This is the lower half of the clamp under the discharge end of a submersible pump that lies on a sled's deck. Datum is the pump's axis.

The pump is 265 mm in diameter there, wrapped in rubber 40 mm wide that is squeezed to 4.8 mm. The bed is a pair of upright rails, 170 mm apart inside and 127 mm high, with their tops 273 mm below the axis. An upper half, with 17.5 mm holes at 185 mm either side, pulls down on yours; its flat faces stop 3 mm above the axis. Expect 8 kN downward and 2 kN in any level direction, in seawater. The pump must come out upward. Two a year.

The rails and the rubber fix both ends: a foot 170 mm wide that fills the space between the rails, so the second rail is set against it before both are welded to it, and a round seat of 265 + 2 × 4.8 = 274.6 mm. The rubber takes up the roughness of a cut seat, so it needs no boring.

Plate of 31.75 mm S355 is chosen for its edge. The ears are tapped M16 from above, 30 mm deep, and that leaves 8 mm of metal on each side of the thread. Strength then comes easily: 2 kN along the pump bends the plate most at the rails' tops, 273 mm below the axis, where it is 170 mm wide and sees some 19 MPa. The neck, about 138 mm wide, sees some 17 MPa.

The ears stop 3 mm below the axis. With the upper half's 3 mm this leaves a 6 mm gap, so the bolts squeeze the rubber before metal meets metal. The profile is plasma-cut, its edges ground, then the threads are cut.

The model, in OpenSCAD:

```openscad
// Head saddle.

$fn = 192;

T32 = 31.75;
M16 = 16;
M16_PITCH = 2;
M16_CORE = 14; // tap drill
EDGE_BREAK = 0.5; // ground on cut pieces too large for the tumbler, for hands, cables and paint
DECK_Z = 1680;
RAIL_H = 127;
PUMP_Z = 2080;
BOWL_D = 265;
BED_HALF = 85;
SADDLE_GAP = 3;
SADDLE_BOLT = 48;
SADDLE_EAR = 72;
SADDLE_TAP = 30;
LINER_SET = 4.8;
HEAD_SEAT = BOWL_D + 2 * LINER_SET;
eps = 0.01;

function heading(a, b) = atan2(b[1] - a[1], b[0] - a[0]);
function wrap(angle) = angle - 360 * round(angle / 360);
function unit(angle) = [cos(angle), sin(angle)];

// One corner [x, y, radius] of a counterclockwise outline, moved inwards by inset.
function corner_points(before, here, after, inset) =
    let (
        start = heading(before, here) + 90,
        turn = wrap(heading(here, after) + 90 - start),
        mitre = unit(start + turn / 2) / cos(turn / 2),
        p = [here[0], here[1]],
        r = sign(turn) * here[2],
        steps = ceil($fn * abs(turn) / 360)
    )
    here[2] == 0
        ? [p + inset * mitre]
        : [for (k = [0:steps]) p + r * mitre - (r - inset) * unit(start + turn * k / steps)];

// A closed outline through corners [x, y, radius], moved inwards by inset.
function outline(corners, inset = 0) =
    let (n = len(corners))
    [for (k = [0:n - 1])
        each corner_points(corners[(k + n - 1) % n], corners[k], corners[(k + 1) % n], inset)];

// A plate centred on z = 0, with the edges of both faces chamfered.
module chamfered_plate(corners, t, c) {
    layers = [[-t / 2, c], [-t / 2 + c, 0], [t / 2 - c, 0], [t / 2, c]];
    n = len(outline(corners));
    points = [for (layer = layers) for (p = outline(corners, layer[1])) [p[0], p[1], layer[0]]];
    sides = [
        for (k = [0:len(layers) - 2]) for (i = [0:n - 1])
            let (a = k * n + i, b = k * n + (i + 1) % n)
            each [[a, a + n, b + n], [a, b + n, b]]
    ];
    bottom = [for (i = [0:n - 1]) i];
    top = [for (i = [n - 1:-1:0]) (len(layers) - 1) * n + i];
    polyhedron(points = points, faces = concat([bottom, top], sides), convexity = 6);
}

// A round seat through the plate, chamfered at both faces.
module seat(d, t, c) {
    cylinder(h = t + 2 * eps, d = d, center = true);
    for (side = [0, 1])
        mirror([0, 0, side])
            translate([0, 0, t / 2 - c - eps])
                cylinder(h = c + 2 * eps, r1 = d / 2 - eps, r2 = d / 2 + c + eps);
}

// A blind thread under z = 0, drilled three pitches deeper.
module tapped_hole(d, core_d, pitch, depth) {
    core = core_d / 2;
    drilled = depth + 3 * pitch;
    rotate_extrude()
        polygon([
            [0, eps], [d / 2, eps], [d / 2, -depth], [core, -depth],
            [core, -drilled], [0, -drilled - core / tan(70)]
        ]);
}

module saddle(d) {
    ear = d / 2 + SADDLE_EAR;
    low = DECK_Z + 12 - PUMP_Z;
    rail = DECK_Z + RAIL_H + 15 - PUMP_Z;
    flank = [
        [BED_HALF, low, 0],
        [BED_HALF, rail, 0],
        [BED_HALF - 20, -d / 2 - 50, 30],
        [ear, -65, 20],
        [ear, -SADDLE_GAP, 0]
    ];
    other_flank = [for (k = [len(flank) - 1:-1:0]) [-flank[k][0], flank[k][1], flank[k][2]]];

    difference() {
        chamfered_plate(concat(flank, other_flank), T32, EDGE_BREAK);
        seat(d, T32, EDGE_BREAK);
        for (s = [-1, 1]) // starboard, port
            translate([s * (d / 2 + SADDLE_BOLT), -SADDLE_GAP, 0])
                rotate([-90, 0, 0])
                    tapped_hole(M16, M16_CORE, M16_PITCH, SADDLE_TAP);
    }
}

saddle(HEAD_SEAT);
```
